Oiled steel blanks of 5 kg are dropped by hand onto a die, from about 90 mm above the face they rest on, and may land 20 mm too far along. Design the stop that brings the short edge of the blank to its line. It bolts to a machined seat 30 mm below the blank's underside, with two M8 screws 48 mm outside the line and 44 mm apart along it. The stop must shift at least 3 mm inward and outward for tryout, inside a notch 102 mm wide that reaches 4 mm past the line and has corners of 8 mm radius. Twenty a year are needed.

The stop has to catch, guide and then locate, which one bent strip can do. I laser cut it from 6 mm S235 and bend it twice. It stays soft and is cheap to replace.

The strip is 90 mm wide, 6 mm clear of the notch on each side. The first bend turns the 72 mm foot up into the stop. Its outer radius is 14 mm, so the flat face starts 14 mm above the seat and runs to 47 mm, and the blank at 30 mm meets it squarely. Above that the strip leans out by 30°. At the top, 93 mm up, it stands 24 mm outside the line, which covers the 20 mm error.

Two slots, 9 x 22 mm, give the screws 6.5 mm either way. The notch limits the inward shift to about 3.7 mm.

CAD program (CadQuery, mm):

```python
"""End gauge."""

from math import cos, radians, sin, tan
import cadquery as cq

END_GAUGE_W = 90
END_GAUGE_T = 6
END_GAUGE_FOOT = 72
END_GAUGE_H = 50
BEND_R = 8
FLARE_L, FLARE_ANGLE, END_SLOT_AT, END_SLOT_PITCH = 48, 30, 48, 44
SLOT_L = 22
METRIC = {6: (1, 10, 5, 6.6, 11), 8: (1.25, 13, 6, 9, 15), 10: (1.5, 16, 8, 11, 18), 12: (1.75, 18, 10, 13.5, 20), 16: (2, 24, 14, 17.5, 26)}
SIDES = (-1, 1)
END_SLOTS = [(END_SLOT_AT, s * END_SLOT_PITCH / 2) for s in SIDES]

MID = END_GAUGE_T / 2
FLARE = radians(FLARE_ANGLE)
TIP_X = MID + FLARE_L * sin(FLARE)
TIP_Z = END_GAUGE_H + FLARE_L * cos(FLARE)
MITRE = MID * tan(FLARE / 2)

# Sharp corners of the two bends, in XZ
INNER_BENDS = [(END_GAUGE_T, END_GAUGE_T), (END_GAUGE_T, END_GAUGE_H - MITRE)]
OUTER_BENDS = [(0, 0), (0, END_GAUGE_H + MITRE)]

gauge = (
    cq.Workplane("XZ")
    .polyline([
        (END_GAUGE_FOOT, 0),
        *OUTER_BENDS,
        (TIP_X - MID * cos(FLARE), TIP_Z + MID * sin(FLARE)),
        (TIP_X + MID * cos(FLARE), TIP_Z - MID * sin(FLARE)),
        *reversed(INNER_BENDS),
        (END_GAUGE_FOOT, END_GAUGE_T),
    ])
    .close()
    .extrude(END_GAUGE_W / 2, both=True)
)

for corners, radius in ((INNER_BENDS, BEND_R), (OUTER_BENDS, BEND_R + END_GAUGE_T)):
    for x, z in corners:
        gauge = gauge.edges("|Y").edges(cq.selectors.NearestToPointSelector((x, 0, z))).fillet(radius)

slots = cq.Workplane("XY").pushPoints(END_SLOTS).slot2D(SLOT_L, METRIC[8][3]).extrude(END_GAUGE_T)

result = gauge.cut(slots)
```
